Design the foot that joins a removable ring-shaped brace to a tube of a contrabass clarinet. The brace keeps two parallel tubes apart and comes off for packing.

All positions are from the ring's centre, with x toward the tube and y along it:
- The ring is 3 mm thick and lies flat against the foot's face. Two M3 screws pass through the foot into it, at x = 23, y = ±25.
- A thin curved flange on the tube has its crest at x = 40.6. The crest is straight and runs 38 mm each way from y = 0.
- The foot stands in the plane through the tube's axis.
- Someone may lift the whole instrument by the far tube, which puts up to 80 N along y on one foot.
- The ring must come off with a screwdriver alone.

Yearly need: 60.

A flat plate standing on edge carries a load along the tube in its stiff direction. The foot is cut from 3 mm nickel silver plate, with no bends, and soldered to the flange before plating.

Its straight edge is 66 mm long, inside the flange's 76. The screws stand 17.6 mm off that edge, so 80 N gives 1,400 N·mm on a 66 × 3 mm seat, or about 0.65 MPa in the solder.

Each ear is 9 mm across round a 3.2 mm clearance hole, which leaves 2.9 mm of metal. Between the ears the plate is cut away in an arc, down to 3 mm at the middle. The flange backs that thin part, and the two ears keep broad roots.

The part in OpenSCAD (millimetres):

```openscad
// Brace foot. Two ears that carry a ring brace, drawn from the ring's middle.

$fn = 96;

BODY_R = 26;
CLEAR = 3.2;
HOOP_T = 3;
HOOP_X = 67.6;
EAR_X = 23;
EAR_Z = 25;
EAR_R = 4.5;
FLANGE_T = 1;

tall = EAR_Z + 8;
base = HOOP_X - BODY_R - FLANGE_T;
ear_points = [[EAR_X, EAR_Z], [EAR_X, -EAR_Z]];

// The hollow side is an arc from ear to ear, 3 short of the base at its middle.
arc_half = EAR_Z - 3;
arc_rise = base - 3 - EAR_X;
arc_r = (arc_half^2 + arc_rise^2) / (2 * arc_rise);
arc_x = base - 3 - arc_r;
arc_angle = atan2(arc_half, EAR_X - arc_x);
arc_steps = 48;

module foot() {
    polygon(concat(
        [
            [base, -tall],
            [base, tall],
            [base - 2, tall],
            [EAR_X + 2, EAR_Z + 2]
        ],
        [
            for (i = [0 : arc_steps])
                let (a = arc_angle * (1 - 2 * i / arc_steps))
                [arc_x + arc_r * cos(a), arc_r * sin(a)]
        ],
        [
            [EAR_X + 2, -EAR_Z - 2],
            [base - 2, -tall]
        ]
    ));
}

module ears() {
    for (p = ear_points) translate(p) circle(r = EAR_R);
}

module holes() {
    for (p = ear_points) translate(p) circle(d = CLEAR);
}

linear_extrude(height = HOOP_T, center = true)
    difference() {
        union() {
            foot();
            ears();
        }
        holes();
    }
```
